The job is a dust cover for the circuit board at the wrist of a rover's arm. A flat metal plate carries it and lies behind it, but has two openings: 34 × 62 mm centred on x 80, y −14, and 48 × 36 mm centred on x 195, y 0. Datum: the wrist's pitch axis and the plate's inner face; x runs toward the elbow, y up.

- Board: 96 × 53 mm, centred on x 101, y 0, its underside 40 mm off the plate. Its lights must be visible through a pane of 86 × 53 mm, screwed at 78 × 45 mm.
- Sockets on its lower edge at x 71, 93, 112.5 and 131, 45 mm off the plate. The outer two take 6 mm cables in rubber grips for 12 mm holes in a 2 mm wall. Plugs are already on the leads.
- A camera lead with its plug leaves at the top, x 132. It comes from a hub on the plate, whose four other leads, 3 and 4 mm thick, leave below at x 112.5 and 131, 3 and 9 mm off the plate. The wrist brake's 3 mm lead leaves below at x 93, 52 mm off the plate.
- Arm tube: 40 mm across, open at both ends with a 32 mm bore, axis 24 mm off the plate, from x 150 on. Its clamp fills x 152 to 164, 30 mm up and down.
- Plate holes, 3.4 mm: (49, 8), (61, −55), (150, −55).
- The turning hand sweeps 42 mm round the axis.

One a year, for desert dust.

Everything here goes on after the leads are plugged, so the cover must drop over finished wiring. I make it a deep tray with 2 mm walls, open toward the plate, in sintered nylon: one piece a year pays for no mould.

It starts at x 44, 2 mm clear of the turning hand, and ends at x 182, past the tube's clamp. The lower wall lies at y −60, which gives the plugs and the bend of their leads room below the board. The face is 86 mm off the plate.

Each lead passes a slot that runs out to the open rim, so it is laid in with its plug on. Two of the slots end in 12 mm holes for the rubber grips. The end wall has a round-topped slot, 41 mm wide, that slips over the tube.

The window is 70 × 38 mm, with four screw bosses behind the face. Three more bosses, 12 mm deep, take 2.9 mm tapping screws through the plate.

The cover alone doesn't keep the dust out. The plate's 34 × 62 mm opening lies wholly behind it, and the other reaches 9 mm into it: a 0.5 mm aluminium patch is glued over each on the plate's outer face, 46 × 74 mm and 58 × 46 mm. The second opening runs on under the end wall, so closed-cell foam 8 mm thick, like the plate, also fills it. The arm tube would let dust in from its far end: a foam plug is pressed into its bore, flush with the end at x 150, as the board is only 1 mm away.

The lead slots leave gaps 6.5 mm wide and up to 55 mm long below and 12 × 24 mm above, and the tube's slot leaves 0.5 mm round the tube. Closed-cell foam 5 mm thick is glued inside the walls over these gaps, clear of the rubber grips and slit from the rim for the leads. At the end wall it is cut out 38 mm wide, so that it squeezes against the tube.

Foam on the cover can't reach the corners between tube and plate, as it would have to pass the tube on the way down. Two foam wedges are glued to the plate there before the cover goes on, one pushed in from each side. Each fills the 16 mm from the clamp to the end wall and is 20 mm wide, 4 mm high under the tube's middle and 24 mm at its side.

The part in build123d (millimetres):

```python
"""Wrist cover. x and y are the brief's, but z = 0 is the arm tube's axis: the plate's inner face is z = -24."""

from math import acos, atan2, cos, hypot, pi, sin, tan
from build123d import *

PILOT = {2.9: 2.3, 3.9: 3.1}  # thread-forming screws in printed plastic
WALL = 2  # printed covers
BUS_D = 6
WALL_PORT_D = 12
BOARD_T = 1.6
BOARD_POST_H = 40
EDGE_SOCKETS = {"bus 1": -30, "motor": -8, "gripper": 11.5, "bus 2": 30}
EDGE_PLUG_Z = BOARD_T + 3.7
WINDOW = (70, 38)
PANE_SCREWS = (78, 45)
ARM_TUBE_D = 40
ARM_PLATE_T = 8
CLAMP_H = 24
FOREARM_PLATE_Z = (-CLAMP_H - ARM_PLATE_T, -CLAMP_H)
WRIST_FACE, WRIST_WINDOW, WRIST_COVER_SCREWS = 62, (101, 0), [(49, 8), (61, -55), (150, -55)]
WRIST_BOTTOM = -60
Y = Vector(0, 1, 0)
Z = Vector(0, 0, 1)
MID = Align.CENTER
HIGH = Align.MAX
ADD = Mode.ADD
CUT = Mode.SUBTRACT


def corners(size, centre=(0, 0)):
    return [(centre[0] + i * size[0] / 2, centre[1] + j * size[1] / 2) for i in (-1, 1) for j in (-1, 1)]


def on_z(z, points):
    return [(x, y, z) for x, y in points]


def facing(point, way):
    """A place whose -z runs along way, as a screw's shank does."""
    return Location(Plane(origin=point, z_dir=-way))


def drill(points, way, diameter, depth, mode=CUT):
    with Locations(*[facing(point, way) for point in points]):
        Cylinder(diameter / 2, depth, align=(MID, MID, HIGH), mode=mode)


def bosses(points, way, diameter, height):
    drill(points, way, diameter, height, ADD)


def both(half):
    return -half, half


def prism(face, zs, mode=ADD, plane=Plane.XY):
    """Extrudes a sketch between two heights above its plane."""
    extrude(face.moved(Location(plane.offset(min(zs)))), amount=abs(zs[1] - zs[0]), dir=plane.z_dir, mode=mode)


def closed(pieces):
    """The face inside a chain of points and three-point arcs, which straight lines link."""
    edges = []
    for this, following in zip(pieces, pieces[1:] + pieces[:1]):
        if len(this) == 3:
            edges.append(Edge.make_three_point_arc(*this))
        if (this[-1] - following[0]).length > 1e-6:
            edges.append(Edge.make_line(this[-1], following[0]))
    face = Face(Wire(edges))
    return face if face.normal_at().Z > 0 else -face


def outline(*points):
    """A polygon; a third number rounds that corner."""
    pieces = []
    for k, point in enumerate(points):
        here, radius = Vector(point[:2]), point[2] if len(point) > 2 else 0
        back, on = ((Vector(points[(k + step) % len(points)][:2]) - here).normalized() for step in (-1, 1))
        half = acos(max(-1, min(1, back.dot(on)))) / 2
        pieces.append([here + back * radius / tan(half), here + (back + on).normalized() * radius * (1 / sin(half) - 1), here + on * radius / tan(half)] if radius else [here])
    return closed(pieces)


def lobes(*circles):
    """The taut outline round circles (x, y, r), taken anticlockwise."""
    normals = [atan2(b[1] - a[1], b[0] - a[0]) - acos((a[2] - b[2]) / hypot(b[0] - a[0], b[1] - a[1])) for a, b in zip(circles, circles[1:] + circles[:1])]
    pieces = []
    for k, (x, y, r) in enumerate(circles):
        start, sweep = normals[k - 1], (normals[k] - normals[k - 1]) % (2 * pi)
        pieces.append([Vector(x + r * cos(start + sweep * t), y + r * sin(start + sweep * t)) for t in (0, 0.5, 1)])
    return closed(pieces)


def panel(xs, ys, radius=0):
    return outline((xs[0], ys[0], radius), (xs[1], ys[0], radius), (xs[1], ys[1], radius), (xs[0], ys[1], radius))


def around(centre, size, radius=0):
    return panel((centre[0] - size[0] / 2, centre[0] + size[0] / 2), (centre[1] - size[1] / 2, centre[1] + size[1] / 2), radius)


def lead_slot(point, way, width, rim):
    """A slot in a cover's wall, open to its rim at that height, so that a lead is laid in with its plug on."""
    prism(lobes((0, 0, width / 2), (rim - point[2], 0, width / 2)), both(2 * WALL), CUT, Plane(point, x_dir=Z, z_dir=way))


def board_window(centre, face):
    posts = corners(PANE_SCREWS, centre)
    bosses(on_z(face, posts), -Z, 7, 8)
    prism(around(centre, WINDOW, 2), (face - WALL, face), CUT)
    drill(on_z(face, posts), -Z, PILOT[2.9], 8)


WRIST_PORTS = {socket: (WRIST_WINDOW[0] + x, WRIST_BOTTOM, FOREARM_PLATE_Z[1] + BOARD_POST_H + EDGE_PLUG_Z) for socket, x in EDGE_SOCKETS.items()}
WRIST_GRIPS = [WRIST_PORTS["bus 1"], WRIST_PORTS["bus 2"]]


def wrist_cover_plan(w):
    return outline((44 + w, 34 - w, 6 - w), (44 + w, -44, 10), (56 + w / 2, WRIST_BOTTOM + w, 8 - w), (164 - w / 2, WRIST_BOTTOM + w, 8 - w), (182 - w, -28, 10), (182 - w, 22, 8), (168 - w / 2, 34 - w, 10 - w))


back = FOREARM_PLATE_Z[1]
with BuildPart() as cover:
    prism(wrist_cover_plan(0), (back, WRIST_FACE))
    fillet(cover.faces().sort_by(Axis.Z)[-1].edges(), 3)
    prism(wrist_cover_plan(WALL), (back, WRIST_FACE - WALL), CUT)
    bosses(on_z(back, WRIST_COVER_SCREWS), Z, 7, 12)
    drill(on_z(back, WRIST_COVER_SCREWS), Z, PILOT[2.9], 12)
    board_window(WRIST_WINDOW, WRIST_FACE)
    prism(around((0, -20), (ARM_TUBE_D + 1, ARM_TUBE_D + 41), 20.4), (176, 183), CUT, Plane.YZ)
    drill(WRIST_GRIPS, Y, WALL_PORT_D, WALL)
    for x, y, z in WRIST_PORTS.values():  # the slots also pass the brake's and the cameras' leads; slit foam glued inside shuts them
        lead_slot((x, y, z + 6 * ((x, y, z) not in WRIST_GRIPS)), Y, BUS_D + 0.5, back)
    lead_slot((132, 34, -6), Y, WALL_PORT_D, back)

result = cover.part
```
